Job: take the drive from a servo's motor pinion and pass it to the second gear. Datum: the boss it rests on, z up, on a fixed 1 mm steel pin.

- Boss: 2.4 mm across; the deck round it is at z −0.4.
- Motor pinion: brass, 8 teeth, module 0.2, 20°, shift +0.6, 5.3 mm away, z −0.4 to 1.4. Reduction 5.625.
- Second gear: acetal, 45 teeth, module 0.2, 20°, shift −0.07, 5.7 mm away on the opposite side, z 1.0 to 2.2. Reduction 4.09.
- Third gear: turns on the same pin and rests on this one at z 2.5.
- A fixed crescent stands 5 mm from the pin, under the second gear.

It runs at 2,900 rpm and carries 5 mN m at stall, greased, in air from dry to damp. Bores vary by up to 0.065 mm. Make 300,000 a year.

The two ratios give a 45-tooth wheel and an 11-tooth pinion, moulded as one piece. Its pinion runs fast against acetal, and nylon wears less on acetal than acetal on itself, so this gear is nylon.

Nylon swells about 0.7 % in room air, 0.03 mm on the wheel's 4.5 mm pitch radius. The wheel's teeth are therefore thinned for 0.25 module of backlash, and the pinion's roots go 1.35 modules deep.

The wheel is 0.7 mm thick, because the second gear passes 0.3 mm above it. The pinion fills the remaining 1.8 mm up to the third gear. A shift of +0.6 keeps its 11 teeth from being undercut. The bore is 1.04 mm, which stays free on the pin across the mould's variation.

Three gates round the wheel feed it evenly. They sit in shallow wells in its underside, outside the boss, so their marks clear the deck.

CAD program (CadQuery, mm):

```python
"""First gear."""

import math
import cadquery as cq

GEAR_DECK = 15.2
ADDENDUM, DEDENDUM, BACKLASH, TIP_LAND = 1.1, 1.25, 0.1, 0.25  # in modules; long teeth keep the contact ratio over 1.1 with all play taken up
STAGE_1 = (0.2, 8, 45, 0.6, -0.6, 20, 1.5, 0.25)
STAGE_2 = (0.2, 11, 45, 0.6, -0.07, 20, 1.35, 0.2)
RUN_PLAY = 0.04
WHEEL_GAP = 0.3
GAP = 0.2
FACE_1 = 0.7
FACE_2 = 1.2
GEAR_1_Z = 15.6
GEAR_2_Z = GEAR_1_Z + FACE_1 + WHEEL_GAP
GEAR_3_Z = GEAR_2_Z + FACE_2 + WHEEL_GAP
PIN_D = 1
GEAR_GATES, GEAR_WELL, GATE_MARK = 3, 1.2, 0.5  # each gear's pin gates are sunk until their marks clear the next piece
GEAR_1_WELLS = (3, GATE_MARK - (GEAR_1_Z - GEAR_DECK))  # radius of their ring and depth


def gear_plan(module, teeth, shift, angle, dedendum, thinned, turn, z):
    """Involute spur teeth with rounded roots at height z, one of them centred on the angle turn."""
    pressure = math.radians(angle)
    pitch_r = module * teeth / 2
    base_r, root_r, tip_r = pitch_r * math.cos(pressure), pitch_r - module * (dedendum - shift), pitch_r + module * (ADDENDUM + shift)
    thick = module * (math.pi / 2 + 2 * shift * math.tan(pressure) - thinned)

    def half(r):
        roll = math.acos(min(base_r / r, 1))
        return thick / (2 * pitch_r) + math.tan(pressure) - pressure - math.tan(roll) + roll

    def spot(r, way):
        return r * math.cos(way), r * math.sin(way)

    while 2 * tip_r * half(tip_r) < TIP_LAND * module:
        tip_r -= module / 100
    foot_r = max(base_r, root_r + 0.3 * module)
    radii = [foot_r + (tip_r - foot_r) * f for f in (0, 0.1, 0.3, 0.6, 1)]
    step = 2 * math.pi / teeth
    start = math.radians(turn)
    plan = cq.Workplane("XY", origin=(0, 0, z)).moveTo(*spot(foot_r, start - half(foot_r)))
    for k in range(teeth):
        mid = start + k * step
        plan = (
            plan.spline([spot(r, mid - half(r)) for r in radii[1:]], includeCurrent=True)
            .threePointArc(spot(tip_r, mid), spot(tip_r, mid + half(tip_r)))
            .spline([spot(r, mid + half(r)) for r in radii[-2::-1]], includeCurrent=True)
            .threePointArc(spot(root_r, mid + step / 2), spot(foot_r, mid + step - half(foot_r)))
        )
    return plan.close()


def pinion_plan(stage, toward, z):
    """A stage's pinion, with a tooth toward its wheel."""
    module, teeth, _, shift, _, angle, dedendum, _ = stage
    return gear_plan(module, teeth, shift, angle, dedendum, BACKLASH / 2, toward, z)


def wheel_plan(stage, toward, z):
    """A stage's wheel, with a gap toward its pinion."""
    module, _, teeth, _, shift, angle, _, backlash = stage
    return gear_plan(module, teeth, shift, angle, DEDENDUM, backlash - BACKLASH / 2, toward + 180 / teeth, z)


def gate_wells(radius, deep):
    """The wells of the pin gates in a wheel's underside."""
    return cq.Workplane("XY").polarArray(radius, 0, 360, GEAR_GATES).circle(GEAR_WELL / 2).extrude(deep)


def compound_gear(wheel, face, wheel_toward, pinion, high, pinion_toward, wells):
    """A wheel with the next stage's pinion on top."""
    return (
        wheel_plan(wheel, wheel_toward, 0)
        .extrude(face)
        .union(pinion_plan(pinion, pinion_toward, face).extrude(high - face))
        .cut(gate_wells(*wells))
    )


def pin_gear(*sizes):
    """A compound gear that drops over the gear pin, and spins on it."""
    return (
        compound_gear(*sizes)
        .faces("<Z")
        .workplane(origin=(0, 0, 0))
        .cskHole(PIN_D + RUN_PLAY, PIN_D + 2 * GAP, 90)
    )


result = pin_gear(STAGE_1, FACE_1, 0, STAGE_2, GEAR_3_Z - GEAR_1_Z, 180, GEAR_1_WELLS)
```
